Small tyres give a walking toy robot its grip on smooth floors. There are eight on each robot, so 800,000 a year.

Each sits on a hard roller with a seat 9.1 mm across and 4 mm long, tapering by less than 0.1 mm toward the free end. A shoulder 12 mm across closes the inner end; the outer end is open, so nothing but the tyre's own hold keeps it on. The foot's opening leaves 4.6 mm from shoulder to edge. The axle lies 5.5 mm above the underside of the foot, which should clear the floor by 1 to 2 mm.

The robot weighs up to 6.4 N. Tyres push the floor backward about once a second and roll freely in between. They are pressed on by hand, either way round, without glue.

Grip and stretch are the whole job, so I choose natural rubber, pressed in a mould from a measured charge and parted at the middle of the tread.

The outside is 14 mm as moulded. Rubber keeps its volume, so when the 8.5 mm bore is stretched onto the 9.1 mm seat the outside grows to about √(14² − 8.5² + 9.1²) = 14.4 mm. With the axle 5.5 mm above the underside of the foot, that 7.2 mm radius gives 1.7 mm of ground clearance, within the range of 1 to 2 mm. The width is 4 mm, which covers the seat and leaves 0.6 mm to the edge of the opening.

The bore is 8.5 mm on a 9.1 mm seat. That stretch of 0.6/8.5 = 7% holds the tyre without glue and still lets fingers push it on.

The outer edges are rounded by 0.8 mm, which leaves a flat tread of 2.4 mm. Both sides are alike, so it cannot be fitted the wrong way round.

CAD program (FreeCAD, mm):

```python
"""Tyre."""

import FreeCAD as App
import Part
from FreeCAD import Vector

TYRE_D = 14.0
TYRE_SEAT_D = 9.0
TYRE_W = 4.0

tyre = Part.makeCylinder(TYRE_D / 2, TYRE_W, Vector(0, 0, -TYRE_W / 2))
rims = [e for e in tyre.Edges if isinstance(e.Curve, Part.Circle)]
tyre = tyre.makeFillet(0.8, rims)
tyre = tyre.cut(Part.makeCylinder((TYRE_SEAT_D - 0.5) / 2, 2 * TYRE_W, Vector(0, 0, -TYRE_W)))  # stretched onto its seat

result = tyre
Part.show(result)
```
